Four power semiconductors are screwed to an earthed aluminium rail. Between them and the rail goes an insulating, heat-conducting layer, 200,000 a year.

Datum: the first device's screw (along) and the circuit board's top (up).

- Three TO-247 devices, 15.9 wide, 4.5 to 25.4 up, with M3 screws at 0, 18 and 36 along, 19.3 up. They lose 10, 6 and 6 W.
- One bridge, 30 wide, 4.5 to 24.5 up, screw at 69 along, 15.5 up. It loses 22 W, and its back is moulded plastic.
- The rail's flat face runs from -15 to 89 along and 2.2 to 27.7 up.
- The TO-247 backs are live at up to 414 V: keep 2.5 mm over the surface, round the layer's outer edge, from their bodies to the rail.
- At most 10 K across the layer under any device.

One sheet for all four devices is quicker to place than four, and it leaves no gaps between them. I choose ceramic-filled silicone on glass cloth, 0.5 mm thick, 3 W/mK and rated 4 kV, cut with a steel-rule die.

The bridge is the hottest: 22 x 0.0005 / (3 x 0.0006) = 6 K. The diode, on its smaller back, comes to about 5 K.

The sheet is 96 x 25.4 and nearly fills the height of the rail's flat face. It stands 2.2 mm past the TO-247 bodies below and a little more above. With the 0.5 mm edge, that makes 2.7 mm over the surface. At the bridge's far end 1 mm is enough, because its back is not live. The screw holes are 3.1, close round the M3 screws, and the corners are rounded to 1 mm for the die.

The part in OpenSCAD (millimetres):

```openscad
// Lamp rail pad, drawn flat: x runs along the rail and y up it. The first device's screw is at x = 74, the circuit board's top at y = 6.76.

$fn = 96;

HEIGHT = 40.8;
SHEET = 0.76;
STEP_Z = 4;
BOARD_T = 2;
BOARD_Z = STEP_Z + SHEET;
DECK = BOARD_Z + BOARD_T;
RAIL_TOP = HEIGHT - STEP_Z - SHEET;
RAIL_FOOT = 2;
FIN_T = 1.1;
PAD_T = 0.5;
PAD_Z = [DECK + RAIL_FOOT + 0.3, RAIL_TOP - FIN_T - 0.5];
PAD_HOLE = 3.1;
MOSFET_HOLE = 14.75;  // height of the hole
DIODE_HOLE = 14.75;
BRIDGE_HOLE = 11;
STAND_OFF = 4.5;
LAMP_SIDE_SEATS = [
    [74, DECK + STAND_OFF + DIODE_HOLE],
    [92, DECK + STAND_OFF + MOSFET_HOLE],
    [110, DECK + STAND_OFF + MOSFET_HOLE],
    [143, DECK + STAND_OFF + BRIDGE_HOLE]
];  // each device's screw: x, z
PAD_SPAN = [11, 16];  // before the first screw, after the last
DIE_R = 1;

// A thermal pad's outline, as (x, z) along its rail.
module pad_shape(holes, span) {
    x0 = holes[0][0] - span[0];
    x1 = holes[len(holes) - 1][0] + span[1];
    translate([x0, PAD_Z[0]])
        square([x1 - x0, PAD_Z[1] - PAD_Z[0]]);
}

module die_cut(thickness, holes) {
    linear_extrude(thickness)
        difference() {
            offset(r = DIE_R) offset(delta = -DIE_R) children();
            for (p = holes)
                translate(p) circle(d = PAD_HOLE);
        }
}

die_cut(PAD_T, LAMP_SIDE_SEATS)
    pad_shape(LAMP_SIDE_SEATS, PAD_SPAN);
```
